Suspension struts on our robot push against rectangular steel posts that stand out from the hull's side. This piece joins a post to the hull, and the joint must come apart for repair. We need 480 a year.

Use the middle of the post's lower edge as datum. The post is 41.3 mm wide and 66.7 high. Two 25 mm blind bores open at its inner end, 17 and 46 up; the post is welded and then plated.

The hull wall is 9.5 mm steel and ends 50 up. Inside it, the deck's underside is at 40.5, and the fixings are reached from in there. Outside, stay within 52 to each side and above -22, where a pivot flange begins.

At full stroke the strut pushes 3.3 kN back and 3.6 kN up, 127 mm out from the wall, and twists the joint with 244 N m.

The load is mostly leverage, so the foot has to spread it. I take 12.7 mm S355 plate, which welds well to the post, laser-cut to 96 x 88 mm with 8 mm corners.

Four M10 threads sit 35 mm to each side, at -2 and 30. The upper pair is as high as the deck allows: a 16 mm screw head reaches 38, under the limit of 40.5.

The upward push loads the worst screw with 3.8 kN and the backward push adds 2.5. That makes 6.3 kN against 20 kN of preload. Friction alone resists 4 x 20 kN x 0.15 x 38.5 mm = 460 N m of twist, nearly twice what is needed. Two 8 mm dowels between the screws fix the position.

Two 12 mm holes open into the post's bores, so gas can escape during welding and plating fluid can drain. They sit 6 mm below the bores' middles, close to the lower edge, where the fluid runs out. Threads and dowel holes are made after welding. A 16 mm hole in line with the upper bore would reach 54, which is 4 mm above the top of the hull wall: water could get into the bore there, stay and rust the post. The smaller, lower hole ends at 46, so the wall covers it with 4 mm to spare. The foot is bedded on anaerobic sealing compound, which keeps water from creeping in between.

The model, in FreeCAD:

```python
"""Post foot."""

import FreeCAD as App
import Part
from FreeCAD import Vector

THICK = 12.7
PRESS = 0.01
POST_FOOT = (96, 88)
POST_FOOT_DROP = 14
POST_SCREW_X = 35
DOWEL = (8, 20)
POST_BORES = [(0, 17), (0, 46)]
POST_VENTS = [(x, z - 6) for x, z in POST_BORES]  # low in the bores, so that they drain and the hull's wall covers both holes
POST_SCREWS, POST_DOWELS = ([(way * POST_SCREW_X, z) for way in (-1, 1) for z in rows] for rows in ((-2, 30), (14,)))


def drilled(shape, points, d, depth):
    return shape.cut([Part.makeCylinder(d / 2, depth, Vector(x, y, 0)) for x, y in points])


def pad(length, width, height, radius, at):
    x, y = at
    box = Part.makeBox(length, width, height, Vector(x - length / 2, y - width / 2, 0))
    corners = [e for e in box.Edges if e.BoundBox.ZLength > height / 2]
    return box.makeFillet(radius, corners)


def make_post_foot():
    p = pad(*POST_FOOT, THICK, 8, (0, POST_FOOT[1] / 2 - POST_FOOT_DROP))
    p = drilled(p, POST_VENTS, 12, THICK)  # they vent the post for welding and plating
    p = drilled(p, POST_SCREWS, 10, THICK)
    p = drilled(p, POST_DOWELS, DOWEL[0] - PRESS, THICK)
    return p


result = make_post_foot()
Part.show(result)
```
